Four cables, 14 mm across as a bundle, pass through the middle of a robot's hollow forearm drive and twist by up to 210° each way. A fixed tube must keep them off the turning parts, and must be the inner wall of the gears' grease room. From the outer face of the 8 mm lid that carries it, a gear with a 28 mm bore has its face 17.5 mm in, and the reducer's hollow shaft, bore 36 mm, ends 93 mm in. The lid has a 32 mm bore and three M3 threads on a 39 circle. A rubber face seal 6.5 mm wide, for shafts of 24 to 27 mm, sits on the tube and rubs on the gear at up to 3,750 rpm. Connectors 15 mm thick must pass through. Make 200 a year.

Cables rub on this tube all day, so I turn it from acetal rod, which is smooth and needs no liner. The bore is 23 mm, enough for the connectors, and opens to 27 mm at the mouth so that the cables meet no sharp edge.

Outside, 26.6 mm suits the seal and clears the gear by 0.7 mm, leaving a wall of 1.8 mm. The tube is 98 mm long under its flange, so it ends 5 mm beyond the turning shaft.

In the lid the tube is 31.9 mm thick, with an O-ring groove midway through the plate. That thick part runs on to 11 mm, where its step backs up the seal: 17.5 − 11 = 6.5 mm. The seal drags on the tube, so a 46 mm flange takes three M3 screws that stop it turning.

CAD program (build123d, mm):

```python
"""Axis 4 cable tube."""

import math
from collections import namedtuple
from build123d import *

X, Y, Z = Vector(1, 0, 0), Vector(0, 1, 0), Vector(0, 0, 1)
PITCH = {2: 0.4, 3: 0.5, 4: 0.7, 5: 0.8, 6: 1, 8: 1.25, 10: 1.5, 12: 1.75, 16: 2}  # ISO coarse
TAP_DRILL = {2: 1.6, 3: 2.5, 4: 3.3, 5: 4.2, 6: 5, 8: 6.8, 10: 8.5, 12: 10.2, 16: 14}
CLEAR = {2: 2.4, 3: 3.4, 4: 4.5, 5: 5.5, 6: 6.6, 8: 9, 10: 11, 12: 14, 16: 18}  # ISO 273 medium, with M12 and M16 rounded up to whole millimetres
EDGE = 0.5  # lead-in on seats, spigots and shaft ends
GLAND_DEPTH = 1.5
GLAND_W = 2.8
Holes = namedtuple("Holes", "face points d depth kind sink", defaults=("drill", None))
Turned = namedtuple("Turned", "outside inside grooves", defaults=((), ()))


def facing(at, normal, x=None):
    """A face through a point. Its own x is the piece's x, or the piece's y where it looks along x."""
    return Plane(origin=at, z_dir=normal, x_dir=x or (Y if abs(normal.X) > 0.9 else X))


def level(z, normal=Z):
    return facing((0, 0, z), normal)


def polar(r, degrees, x=0, y=0):
    return x + r * math.cos(math.radians(degrees)), y + r * math.sin(math.radians(degrees))


def bolt_circle(d, n, start=0):
    return [polar(d / 2, start + 360 * k / n) for k in range(n)]


def places(holes, lift=0):
    """Where the screws of a pattern sit, lifted by what they clamp."""
    return [holes.face.location * Pos(*p, lift) for p in holes.points]


def gland(bore, z):
    """The groove for an O-ring."""
    return bore, z - GLAND_W / 2, z + GLAND_W / 2


def steps(z, *runs, bore=False, edge=EDGE):
    """A half section from z on. A run is (diameter, end), or (diameter, diameter at the end, end) for a cone. Sharp edges are chamfered."""
    points, way = [], 1 if bore else -1
    for k, run in enumerate(runs):
        r0, r1, end = run[0] / 2, run[-2] / 2, run[-1]
        before = way * (runs[k - 1][-2] / 2 - r0) if k else 2 * edge
        after = way * (runs[k + 1][0] / 2 - r1) if k < len(runs) - 1 else 2 * edge
        a, b = ((edge if gap > 1.2 * edge else max(gap, 0)) * (r0 == r1 > 0) for gap in (before, after))
        points += [(r0 + way * a, z), (r0, z + a), (r1, end - b), (r1 + way * b, end)]
        z = end
    return [p for k, p in enumerate(points) if not k or math.dist(p, points[k - 1]) > 1e-6]


LID_T = 8
TUBE_4_D, TUBE_4_SEAT, TUBE_4_FLANGE, TUBE_4_SCREWS = 26.6, 32, (46, 5), bolt_circle(39, 3, 90)
TUBE_4_L, TUBE_4_BORE, TUBE_4_STEP, TUBE_4_RING = 98, 23, LID_T + 3, (TUBE_4_SEAT - 2 * GLAND_DEPTH, -LID_T / 2)
TUBE_4 = Turned(
    steps(-TUBE_4_L, (TUBE_4_D, -TUBE_4_STEP), (TUBE_4_SEAT - 0.1, 0), TUBE_4_FLANGE),
    steps(-TUBE_4_L, (TUBE_4_BORE, 1), (TUBE_4_BORE, TUBE_4_BORE + 4, TUBE_4_FLANGE[1]), bore=True),
    [gland(*TUBE_4_RING)],
)
TUBE_4_HOLES = Holes(level(TUBE_4_FLANGE[1]), TUBE_4_SCREWS, CLEAR[3], TUBE_4_FLANGE[1])
SUNK_HEAD = (11.2, 3.1)  # ISO 10642 M5: diameter, height


def cutter(h):
    """The room that one hole of a pattern takes, below its face."""
    r, deep = h.d / 2, -h.depth
    if h.kind == "tap":
        core, tip = TAP_DRILL[h.d] / 2, deep - 2 * PITCH[h.d]
        section = [(r, 0), (r, deep), (core, deep), (core, tip), (0, tip - 0.36 * core)]
    elif h.kind == "blind":
        section = [(r, 0), (r, deep), (0, deep - 0.6 * r)]
    elif h.kind == "countersink":
        section = [(SUNK_HEAD[0] / 2, 0), (r, r - SUNK_HEAD[0] / 2), (r, deep), (0, deep)]
    elif h.kind == "seat":
        section = [(r + EDGE, 0), (r, -EDGE), (r, deep), (0, deep)]
    else:
        section = [(r, 0), (r, deep), (0, deep)]
    mouth = [(0, h.sink[1]), (h.sink[0] / 2, h.sink[1]), (h.sink[0] / 2, 0)] if h.sink else [(0, 0)]
    return Solid.revolve(Face(Wire.make_polygon([(a, 0, b) for a, b in mouth + section])), 360, Axis.Z)


def sink(*patterns):
    """Cuts patterns of holes into the piece that is being built."""
    add([cutter(h).moved(place) for h in patterns for place in places(h)], mode=Mode.SUBTRACT)


def turned(shape, *patterns):
    """A turned piece about z, with its holes."""
    inside = shape.inside or [(0, shape.outside[0][1]), (0, shape.outside[-1][1])]
    with BuildPart() as piece:
        with BuildSketch(Plane.XZ):
            Polygon(*shape.outside, *inside[::-1], align=None)
            for d, low, high in shape.grooves:
                with Locations((d / 2, low)):
                    Rectangle(d, high - low, align=Align.MIN, mode=Mode.SUBTRACT)
        revolve(axis=Axis.Z)
        if patterns:
            sink(*patterns)
    return piece.part


result = turned(TUBE_4, TUBE_4_HOLES)
```
